Inside the lift column of an X-ray stand hangs a 148 kg counterweight, which must stand on two supports while it has no ropes. Measured from the column's base plate and centre line, its flat underside comes down to 65 mm in normal work and may then touch nothing; unroped, it should settle no more than 10 mm lower. The underside is solid from 62 to 142 mm either side of the centre, and two rod ends with nuts, 50 mm either side, hang 20 mm below it. The bore is 140 mm by 340 mm. Supply leads cross the foot of the column 26 mm above the base plate and must be tied there, out of the weight's reach. Each support carries 0.73 kN, indoors, and 240 are needed a year.

The load is small: 0.73 kN on the 44 x 10 mm flat of the top edge is 1.7 MPa. Height and place decide the piece. At 59 mm tall it stops 6 mm short of the counterweight's lowest working place, so it never touches in use, yet the weight settles only those 6 mm when it is let down. It is also tall enough to hold the 20 mm rod ends clear of the base plate.

A plain upright plate does this. I cut it by laser from 10 mm S235, weld it to the base plate and powder-coat it with the column. Standing 100 mm from the centre, it meets solid underside and misses the nuts. Its 50 mm width keeps it steady for welding.

The top corners are rounded to 3 mm so that they don't dig into the weight's underside. A 10 mm hole, 26 mm up, takes the cable tie for the leads.

The model, in CadQuery:

```python
"""Stack rest, drawn lying flat: y runs up from the top of the base plate.

INLET_Z, STACK_TOP, STACK_BOTTOM and REST_TOP count from the base plate's underside, BASE_T lower.
"""

import cadquery as cq

BASE_T = 10
INLET_Z = 36
LIFT_UP = 190
STACK_PLATE = (125, 280, 20)
STACK_COUNT = 26
STACK_TOP = 825
GUIDE_T = 10
STACK_BOTTOM = STACK_TOP - (STACK_COUNT + 1) * STACK_PLATE[2] - 2 * GUIDE_T
REST = (50, 10)
REST_TOP = STACK_BOTTOM - LIFT_UP - 6

half, height = REST[0] / 2, REST_TOP - BASE_T
rest = (
    cq.Workplane("XY")
    .box(REST[0], height, REST[1], centered=(True, False, False))
    .edges("|Z and >Y")
    .fillet(3)
    .faces(">Z")
    .workplane(origin=(0, 0, 0))
    .moveTo(half - 15, INLET_Z - BASE_T)
    .hole(REST[1])  # the leads are tied here
)

result = rest
```
